Under each of a drone's six rotors a lower cover closes the motor pod, 600 a year. Datum is the rotor's axis and the seam plane, which holds the arm tube's axis. The upper half is 88 mm round at the seam, with a neck running inboard to a collar; the collar's 30 mm spigot reaches from 62.5 to 57.5 mm inboard. The motor mount offers a flat foot 19 mm below the seam, with two M3 threads 10.5 mm inboard and 9.5 mm to each side. A finned speed controller ends 2 mm below the seam, and its cooling air must leave downward. A lamp board inside and a lens outside share two 2.2 mm tapping screws, 25.8 mm outboard and 13.2 mm to each side. One pod in six carries an antenna jack with a 1/4-36 thread, 2 mm outboard. It meets sun, rain and -20 to 60 °C.

Six hundred a year repay a small mould, and ASA stands up to sunlight. I keep the tool open-and-shut: every slot, hole and screw well runs along the pull, and the flanks leave the seam with 2° of draft.

The wall is 1.4 mm and the floor lies 25 mm below the seam. Two wells rise from the floor to the mount's foot, so the screws clamp a 1.5 mm roof against metal and their heads stay inside the outline. Seventeen radial slots and two cross slots, all 3.5 mm wide, open about 950 mm² for the cooling air and drain the pod. Four ribs stand 2.5 mm above the seam and locate the upper half. The lamp shines through an 8 x 17 mm window. The 6.5 mm antenna hole is in every pod, so one moulding serves all six; in five it is one more vent.

CAD program (CadQuery, mm):

```python
"""Pod bottom."""

import math
import cadquery as cq

M3_HOLE = 3.4
TAPPING_HOLE = 2.6
FRAME_HALF = 19
POD_WALL = 1.4
POD_R = 44
POD_FOOT_R, POD_FLOOR, POD_CORNER = 39.5, -25, 3
NECK_X = -62.5
NECK_ROWS = [(NECK_X, 16.6, 16.6, 16.6), (-54, 19.8, 18.4, 18.6), (-44, 25.3, 22.6, 21.4), (-33, 31.8, 29.5, 23.7), (-19, 37.5, 37, 24.4)]
MOUNT_X = (-26.5, -6.5)
FOOT_L = 8
FOOT_TAP_Y = 9.5
POD_RIB_ANGLES, POD_RIB_T = (50, 115, 245, 310), 1.1
WELL_D, WELL_ROOF = 6.2, 1.5
ANTENNA_X, SMA_HOLE = 2, 6.5  # SMA bulkhead, 1/4-36; a vent in the other five pods
VENT_W, VENT_R, VENT_ANGLES, CROSS_VENT_X, CROSS_VENT_L = 3.5, (20, 34), range(60, 301, 15), (10, 15.5), 26
LENS_R = 29
LENS_ANGLE = 27
LAMP_WINDOW = (8, 17)
LAMP_SCREWS = [(LENS_R * math.cos(math.radians(LENS_ANGLE)), s * LENS_R * math.sin(math.radians(LENS_ANGLE))) for s in (-1, 1)]


def tan(angle):
    return math.tan(math.radians(angle))


def polar(r, angle):
    """A place at radius r, turned to face outwards."""
    x, y = r * math.cos(math.radians(angle)), r * math.sin(math.radians(angle))
    return cq.Location((x, y, 0), (0, 0, 1), angle)


POD_WELLS = [(MOUNT_X[1] - FOOT_L / 2, s * FOOT_TAP_Y) for s in (-1, 1)]


def neck_section(x, half_w, half_h):
    """Half an oval whose flanks leave the parting with draft."""
    sunk = 0.04 * half_h
    parting = math.degrees(math.asin(sunk / (half_h + sunk)))
    return (
        cq.Workplane("YZ", origin=(x, 0, 0))
        .moveTo(0, sunk)
        .ellipseArc(half_w, half_h + sunk, 180 + parting, 360 - parting, startAtCurrent=False)
        .close()
        .val()
    )


def pod_body(wall=0.0):
    """The lower half of the pod as a solid; with wall, the room in it."""
    rows = [(x, w - wall * 1.1, deep - wall * 1.05) for x, w, high, deep in NECK_ROWS]
    if wall:  # the room runs out through the neck's mouth
        rows[0] = (NECK_X - 1, *[size - wall for size in NECK_ROWS[0][1:3]])
    neck = cq.Solid.makeLoft([neck_section(*row) for row in rows])

    rim = cq.Vector(POD_R - wall, 0, 0)
    foot = cq.Vector(POD_FOOT_R - wall, 0, POD_FLOOR + wall)
    flank = cq.Edge.makeTangentArc(rim, cq.Vector(-tan(2), 0, -1), foot)
    inside = cq.Wire.makePolygon([foot, cq.Vector(0, 0, foot.z), cq.Vector(0, 0, 0), rim])
    half = cq.Wire.assembleEdges([flank, *inside.Edges()])
    corner = cq.Workplane(obj=half).vertices(cq.selectors.NearestToPointSelector(foot.toTuple()))
    half = half.fillet2D(POD_CORNER - wall, corner.vals())

    return (
        cq.Workplane("XZ")
        .add(half)
        .toPending()
        .revolve(360, (0, 0), (0, 1))
        .union(cq.Workplane(obj=neck))
    )


def well_cones(z, r1, r2, height):
    cone = cq.Solid.makeCone(r1, r2, height)
    return cq.Workplane("XY", origin=(0, 0, z)).pushPoints(POD_WELLS).eachpoint(lambda loc: cone.moved(loc), True)


def pod_bottom_ribs():
    """The two screw wells, and four ribs that rise past the seam to locate the top."""
    outer, floor = pod_body(POD_WALL / 2), POD_FLOOR + POD_WALL / 2
    rib_x = POD_R - POD_WALL - 2.4
    ribs = (
        cq.Workplane("XY", origin=(0, 0, floor))
        .pushPoints([polar(rib_x, angle) for angle in POD_RIB_ANGLES])
        .rect(6, POD_RIB_T + 0.45, centered=(False, True))
        .extrude(-floor, taper=0.55)
        .intersect(outer)
    )
    tongues = (
        cq.Workplane("XY")
        .pushPoints([polar(rib_x + 0.3, angle) for angle in POD_RIB_ANGLES])
        .rect(1.9, POD_RIB_T - 0.1, centered=(False, True))
        .extrude(2.5)
    )
    wells = well_cones(floor, WELL_D / 2 + POD_WALL + 0.1, WELL_D / 2 + POD_WALL - 0.1, -FRAME_HALF - floor)
    return ribs.union(tongues).union(wells)


def pod_bottom_holes():
    base = cq.Workplane("XY", origin=(0, 0, POD_FLOOR))
    wells = well_cones(POD_FLOOR, WELL_D / 2 + 0.1, WELL_D / 2, -FRAME_HALF - WELL_ROOF - POD_FLOOR)
    screws = base.pushPoints(POD_WELLS).circle(M3_HOLE / 2).extrude(-FRAME_HALF - POD_FLOOR)
    window = (
        cq.Workplane("XY", origin=(LENS_R, 0, POD_FLOOR))
        .box(*LAMP_WINDOW, POD_WALL, centered=(True, True, False))
        .edges("|Z")
        .fillet(1.5)
    )
    openings = (
        cq.Workplane("XY", origin=(0, 0, POD_FLOOR))
        .pushPoints(LAMP_SCREWS)
        .circle(TAPPING_HOLE / 2)
        .pushPoints([(ANTENNA_X, 0)])
        .circle(SMA_HOLE / 2)
        .pushPoints([polar(sum(VENT_R) / 2, angle) for angle in VENT_ANGLES])
        .slot2D(VENT_R[1] - VENT_R[0], VENT_W)
        .pushPoints([(x, 0) for x in CROSS_VENT_X])
        .slot2D(CROSS_VENT_L, VENT_W, 90)
        .extrude(POD_WALL)
    )
    return screws.union(wells).union(window).union(openings)


outer, room, ribs, holes = pod_body(), pod_body(POD_WALL), pod_bottom_ribs(), pod_bottom_holes()

result = outer.cut(room).union(ribs).cut(holes)
```
